- Holds an emergency stop box on a round post, at a height that the user can change without marking the box or drilling the post.
- Post: 32 mm diameter, upright.
- Box: 68 x 68 mm, 0.15 kg, its flat back parallel to the post. It has four 4.5 mm holes, 40 mm apart across and 54 mm apart in height, through a 2.5 mm plastic wall. Two clamps share them, one at each height.
- Screws enter from inside the box.
- Load: a hand strikes the button toward the post's axis. The box must not slide or turn in normal use.
- Indoors; 60 a year.

Two flat plates do this without a bent bracket. Each is 10 mm aluminium, laser cut, with a 32.2 mm bore that slides on the post.

The box's back lies against a straight edge 26 mm from the post's axis. Two M4 threads enter that edge 40 mm apart, so they pass on either side of the bore. A blow on the button goes straight through the plate into the post.

An M6 thread in the opposite edge takes a set screw that locks the clamp. There is 10.9 mm of metal between bore and edge, so a 6 mm long screw disappears in it. The thickness follows from this thread: in 10 mm it leaves 2 mm above and below, while a 6 mm plate would be cut through. The two corners away from the box are cut off.

The model, in CadQuery:

```python
"""Stop clamp. Two slide on the post and carry the stop station."""

import cadquery as cq

PITCH = {3: 0.5, 4: 0.7, 5: 0.8, 6: 1, 8: 1.25, 12: 1.75}
THICK = 10  # the clamp's
POST_D = 32
STOP_BACK = 26
STOP_CLAMP_W = 54
STOP_HOLES = (40, 54)


def tapped(d, depth):
    """A blind tapped hole below z = 0, with the drill's run-out and point."""
    core, end = (d - PITCH[d]) / 2, depth + 3 * PITCH[d]
    return (
        cq.Workplane("XZ")
        .polyline([(0, 1), (d / 2, 1), (d / 2, -depth), (core, -depth), (core, -end), (0, -end - 0.6 * core)])
        .close()
        .revolve(360, (0, 0), (0, 1))
    )


POST_SEAT = POST_D / 2 + 0.1

x, y = STOP_BACK, STOP_CLAMP_W / 2

result = (
    cq.Workplane("XY")
    .polyline([(-x, -y), (12, -y), (y, -12), (y, 12), (12, y), (-x, y)])
    .close()
    .extrude(-THICK)
    .edges("|Z")
    .fillet(3)
    .cut(cq.Workplane("XY").circle(POST_SEAT).extrude(-THICK))
    .cut(cq.Workplane("YZ", origin=(0, 0, -THICK / 2)).circle(6 / 2).extrude(40))
)

for side in (1, -1):
    hole = tapped(4, 9).rotate((0, 0, 0), (0, 1, 0), -90)
    result = result.cut(hole.translate((-x, side * STOP_HOLES[0] / 2, -THICK / 2)))
```
